- Fixes a swinging hand grip to a pool robot's floating cable. It is the lower half of a clamp.
- Datum: the cable's axis, midway between the clamp's two screws.
- Cable: 14 mm, with a soft jacket that must not slip or be cut.
- Upper half: 12 mm long, meets the saddle in the plane of the cable's axis. It takes two 4.2 mm screws from below, 16 mm to each side; their heads are 8 mm across.
- Grip: two lugs, 38.6 mm apart inside, with 6 mm eyes on a 5 mm grooved pin 50 mm long. Its nearest bar comes within 10 mm of the pin's axis as it swings.
- Load: the grip's weight and stray tugs. A separate rope takes the haul.
- Floats in chlorinated water and sun.
- 3,000 a year.

The saddle is a trough under the cable, with a 3 mm flange for the screws and two cheeks for the pin. A rib 3 mm wide stands 1.2 mm into the jacket, so the cable is held by shape and not only by friction. Square edges on the rib and at the trough's ends could cut the soft jacket as the cable flexes, so the rib's edges have a radius of 0.5 mm, and the trough's inner edges at both ends one of 1 mm. The upper half's bore has square ends too; I ask its designer for the same 1 mm there.

The cheeks lie where the screw heads would be, so I move the pin 11.5 mm along the cable. The cheeks then just clear the heads, and a screwdriver still gets in. The pin runs 13.5 mm below the cable's axis, which leaves 1.5 mm between it and the trough.

The cheeks are 4 mm thick and 38 mm apart outside at the flange. Their draft makes that 3.7 mm and 37.7 mm at the pin, so the lugs have 0.4 mm of play a side there. They end 5.5 mm below the pin with rounded corners, inside the 10 mm that the swinging bar leaves.

Glass-filled polypropylene holds the pressed pin and does not corrode. It must be a black, UV-stabilised grade, as plain polypropylene turns brittle in the sun. The piece draws across the clamp face without slides. The pin's two holes are drilled afterwards in one pass, so they line up.

The model, in CadQuery:

```python
"""Handle saddle."""

import cadquery as cq

WALL = 3
DRAFT = 0.6
CLEAR = 4.5
CLAMP_SPAN = 32
CLAMP_BITE = 1.2
CABLE_D = 14
HANDLE_PIN_D = 5
HANDLE_PIN_AT = (11.5, -13.5)
SADDLE_HALF = 19


def saddle_blank():
    """A cable clamp is screwed onto it; its two cheeks carry the handle's pin."""
    (x, z), half = HANDLE_PIN_AT, CLAMP_SPAN / 2
    length, middle = x + 13, (x + 1) / 2
    cheek = (
        cq.Workplane("XZ")
        .polyline([(x - 7, 0), (x - 5.5, z - 5.5), (x + 5.5, z - 5.5), (x + 7, 0)])
        .close()
        .extrude(SADDLE_HALF + 5, both=True)
        .edges("|Y and <Z")
        .fillet(5)
    )
    r, top = CABLE_D / 2, CLAMP_BITE - CABLE_D / 2
    bite = (
        cq.Workplane("XY", origin=(0, 0, top))
        .rect(3, CLAMP_SPAN)
        .extrude(-CABLE_D - top)
        .edges("|Y and >Z")
        .fillet(0.5)
    )
    # The trough's inner edges are rounded at both ends, where the cable flexes; the rounds run out just beyond the end faces
    trough = (
        cq.Workplane("XY")
        .moveTo(-7, 0)
        .lineTo(-7, r + 2)
        .lineTo(-6.05, r + 2)
        .lineTo(-6.05, r + 1)
        .tangentArcPoint((-5.05, r), relative=False)
        .lineTo(x + 6.05, r)
        .tangentArcPoint((x + 7.05, r + 1), relative=False)
        .lineTo(x + 7.05, r + 2)
        .lineTo(x + 8, r + 2)
        .lineTo(x + 8, 0)
        .close()
        .revolve(360, (0, 0, 0), (1, 0, 0))
    )
    plate = (
        cq.Workplane("XY")
        .center(middle, 0)
        .rect(length, CLAMP_SPAN + 12)
        .extrude(-WALL)
        .edges("|Z")
        .fillet(3)
    )
    barrel = (
        cq.Workplane("XY")
        .center(middle, 0)
        .rect(length, CLAMP_SPAN)
        .extrude(-CABLE_D, taper=DRAFT)
        .intersect(cq.Workplane("YZ").circle((CABLE_D + 5) / 2).extrude(x + 8, both=True))
    )
    saddle = plate.union(barrel)
    for s in (-1, 1):
        rib = (
            cq.Workplane("XY", origin=(x, s * (SADDLE_HALF - 2), -1))
            .rect(13, 4)
            .extrude(z - 5, taper=DRAFT)
        )
        saddle = saddle.union(rib.intersect(cheek))
    return (
        saddle.cut(trough.cut(bite))  # a rib with rounded edges bites into the cable's jacket
        .copyWorkplane(cq.Workplane("XY"))
        .pushPoints([(0, -half), (0, half)])
        .hole(CLEAR)
    )


pin = (
    cq.Workplane("XZ")
    .moveTo(*HANDLE_PIN_AT)
    .circle(HANDLE_PIN_D / 2)
    .extrude(SADDLE_HALF + 1, both=True)
)

result = saddle_blank().cut(pin)
```
